- A hand knob raises the 115 N head of a bench microscope. This shaft carries the knob's turning to a worm wheel, and the head must stay up when the hand lets go.
- Datum: x runs along the shaft from the wheel's axis toward the knob.
- Wheel: 30 teeth, module 1, throated for a right-hand worm; centre distance 23 mm.
- Inner end: 8 mm bush from x = -29 to -19, then a thrust bearing 8 x 16 x 5 up to -14. The head's weight pushes the shaft onto it with 115 x 12/15 = 92 N.
- Knob side: bush of 10 mm bore, x = 14 to 84. The shaft goes in first, through a 20 mm bore.
- Knob hub: 8 mm bore, x = 91 to 126, gripped between two 3 mm clutch plates with D-shaped holes (8.2 mm round, the flat 3.1 mm off the axis), two disc springs (1.7 mm together) and an M8 locknut. The clutch slips at 0.9 N m.
- A cap closes the knob at x = 144.
- Greased yearly; 40 a year.

The head may not sink, so the worm has a single start. With module 1, the 23 mm centre distance leaves a 16 mm pitch diameter and a lead angle of atan(1/16) = 3.6°, which locks itself.

I turn worm and shaft from one bar of 42CrMo4, so no joint lies between clutch and thread. The thread is 20 mm long and 18 mm across, and passes the 20 mm bore. Collars of 13 mm beside it lie below its 13.5 mm root, so the tool runs out freely. One collar rests on the thrust bearing. The other stops at x = 13.7, which leaves 0.3 mm of end play that the head's weight takes up.

The journals are 0.04 mm under their bushes. At x = 88 the shaft steps from 10 to 8 mm, a shoulder for the first clutch plate. From there a milled flat, 3 mm off the axis, takes the torque of both plates. A 7 mm round fits inside that section, and at 0.9 N m it would see 16 x 900/(π x 7³) = 13 MPa. The M8 thread starts at 128, inside the second plate, so the nut can always press the springs.

The part in build123d (millimetres):

```python
"""Knob worm. z runs along the shaft toward the knob: it is the brief's x, with the same zero."""

import math
from functools import cache
from build123d import *

RIGHT = (1, 0, 0)
BACK = (0, 1, 0)
UP = (0, 0, 1)
FAR = 400  # a cut that runs right through
ALL = (-FAR, FAR)
EDGE = 0.5  # broken edge and lead-in
SLIP = 0.02
MODULE, PRESSURE_ANGLE, BACKLASH = 1, 20, 0.08
WORM_D, WORM_L = 16, 20  # pitch diameter; one start, 3.6 degrees: it locks itself
WORM_LEAD = math.pi * MODULE
KNOB_SHAFT_D = 10
KNOB_BORE, KNOB_HUB_X, KNOB_THREAD_X = 8, (91, 126), (128, 142.5)
CLUTCH_T = 3
CLUTCH_FLAT = 3
WORM_SHOULDER = 14
WORM_END_PLAY = 0.3  # to the knob's bush; the head's weight takes it up
BUSH_BORE = 8
BUSH_L = 10
THRUST_L = 5
THRUST_X = -WORM_SHOULDER - THRUST_L


def size(span):
    return span[1] - span[0]


CUT = Mode.SUBTRACT


def across(axis, at):
    return {"X": Plane.YZ.offset(at), "Y": Plane.XZ.offset(-at), "Z": Plane.XY.offset(at)}[axis]


def pad(sketch, axis, span, mode=Mode.ADD, place=Location()):
    """Extrudes a sketch along an axis."""
    way = (Rot(*place.orientation) * Pos({"X": RIGHT, "Y": BACK, "Z": UP}[axis])).position
    extrude(place * (across(axis, min(span)) * sketch), abs(size(span)), dir=way, mode=mode)


def outline(*corners):
    """A polygon; a third number rounds that corner."""
    with BuildSketch() as sketch:
        with BuildLine():
            Polyline([corner[:2] for corner in corners], close=True)
        make_face()
        for u, v, *radius in corners:
            if any(radius):
                fillet(sketch.vertices().sort_by_distance((u, v, 0))[0], radius[0])
    return sketch.sketch


def oblong(u, v, r=0):
    return outline((u[0], v[0], r), (u[1], v[0], r), (u[1], v[1], r), (u[0], v[1], r))


def block(x, y, z, r=0, axis="Z", mode=Mode.ADD, place=Location()):
    """A box between three spans, with the edges along the axis rounded."""
    u, v, span = {"X": (y, z, x), "Y": (x, z, y), "Z": (x, y, z)}[axis]
    pad(oblong(u, v, r), axis, span, mode, place)


def pocket(x, y, z, r=0, axis="Z", place=Location()):
    block(x, y, z, r, axis, CUT, place)


def turn(*profile, mode=Mode.ADD):
    """Revolves (diameter, z) points about Z; the profile is closed along the axis."""
    points = [(0, profile[0][1]), *[(d / 2, *rest) for d, *rest in profile], (0, profile[-1][1])]
    revolve(Plane.XZ * outline(*points), Axis.Z, mode=mode)


def shaft(start, *steps, edge=EDGE, blend=()):
    """A stepped round along Z with chamfered ends; each step is (diameter, z of its end). The corners in `blend` are rounded."""
    begins = [start + edge, *[z for _, z in steps[:-1]]]
    ends = [*begins[1:], steps[-1][1] - edge]
    flanks = [(d, z, EDGE * ((d, z) in blend)) for (d, _), span in zip(steps, zip(begins, ends)) for z in span]
    turn((steps[0][0] - 2 * edge, start), *flanks, (steps[-1][0] - 2 * edge, steps[-1][1]))


@cache
def worm_groove(backlash):
    """One turn of the worm's right-hand groove, which passes +x at z = 0."""
    slope = math.tan(math.radians(PRESSURE_ANGLE))
    flank = [(WORM_D / 2 + rise, WORM_LEAD / 4 + backlash / 2 + rise * slope) for rise in (-1.25 * MODULE, 1.25 * MODULE)]
    section = Plane.XZ * Face(Wire.make_polygon([*flank, *[(r, -z) for r, z in flank[::-1]]]))
    return Solid.sweep(section, Edge.make_helix(WORM_LEAD, WORM_LEAD, WORM_D / 2), is_frenet=True)


def cut_worm(backlash=BACKLASH):
    turns = math.ceil(WORM_L / 2 / WORM_LEAD + 0.4)
    for k in range(-turns, turns):
        add(Pos(0, 0, k * WORM_LEAD) * worm_groove(backlash), mode=CUT)


shoulder, step = WORM_SHOULDER - WORM_END_PLAY, KNOB_HUB_X[0] - CLUTCH_T
with BuildPart() as worm:
    shaft(1 + THRUST_X - BUSH_L, (BUSH_BORE - 0.04, -WORM_SHOULDER), (13, -WORM_L / 2), (WORM_D + 2 * MODULE, WORM_L / 2), (13, shoulder),
          (KNOB_SHAFT_D - 0.04, step), (KNOB_BORE - SLIP, KNOB_THREAD_X[1]))
    pocket(ALL, (CLUTCH_FLAT, FAR), (step, FAR))
    cut_worm()

result = worm.part
```
